At the end of a robot's turning range a steel lever swings aside on a fixed upright pin, and this part carries the lever on the base below it. From the base's flat iron top, the lever's underside lies 8 mm up; the pin is 20 mm in diameter, and the lever's round hub measures 44 mm outside with a 20.5 mm bore. The lever weighs 0.8 kg, has its centre of gravity 45 mm out from the pin and a fixed steel bridge 0.6 mm above it, and swings up to 37° each way, unlubricated in a dusty plant, while blows on it pass into the pin and not down through this part; 300 are needed a year.

The lever's 8 N hang outside the washer, so it leans on the rim, 20 mm from the pin's axis, and its heel, 22 mm behind that axis, rises against the bridge. The rim then carries 8 × (45 + 22) / (20 + 22) = 13 N, and strength still decides nothing here. What matters is that a steel lever keeps swinging freely over iron without grease, so the washer is phosphor bronze, which runs dry against both.

It is 8 mm thick, which sets the lever at its height. The 20.5 mm bore matches the lever's and drops over the pin with 0.5 mm of play. The outside is 40 mm: that puts the rim far out under the leaning hub, yet stays 2 mm inside its edge all round, so nothing sticks out to catch dirt.

It is turned from bar and parted off in one chucking. The 0.5 mm chamfers and a tumble remove the burrs that would otherwise score the lever.

The model, in build123d:

```python
"""Stop washer."""

from build123d import *

LEAD_IN = 0.5
BASE_TOP = 205
STOP_PIN_D = 20
STOP_LEVER_Z = 213


def stepped(outside, inside=(), edge=LEAD_IN):
    """The (diameter, z) outline of a turned piece. Steps are (diameter, z from, z to), in rising z; outer corners are chamfered."""
    points = [(d, z) for d, *zs in outside for z in zs] + ([(d, z) for d, *zs in inside for z in zs][::-1] or [(0, outside[-1][2]), (0, outside[0][1])])
    points = [p for p, q in zip(points, points[1:] + points[:1]) if p != q]
    out = []
    for a, p, b in zip(points[-1:] + points, points, points[1:] + points[:1]):
        u, v = Vector((p[0] - a[0]) / 2, p[1] - a[1]), Vector((b[0] - p[0]) / 2, b[1] - p[1])
        drilled = p[0] <= 18 and p[0] in (step[0] for step in inside)
        if p[0] and not drilled and u.cross(v).Z > 0 and min(u.length, v.length) > 2 * edge > 0:
            u, v = u.normalized() * edge, v.normalized() * edge
            out += [(p[0] - 2 * u.X, p[1] - u.Y), (p[0] + 2 * v.X, p[1] + v.Y)]
        else:
            out.append(p)
    return out


def turn(outline, mode=Mode.ADD):
    """Revolves a (diameter, z) outline about z."""
    revolve(Face(Wire.make_polygon([(d / 2, 0, z) for d, z in outline])), Axis.Z, mode=mode)


STOP_WASHER = stepped([(40, 0, STOP_LEVER_Z - BASE_TOP)], [(STOP_PIN_D + 0.5, 0, STOP_LEVER_Z - BASE_TOP)])
outline = STOP_WASHER

with BuildPart() as piece:
    turn(outline)

result = piece.part
```
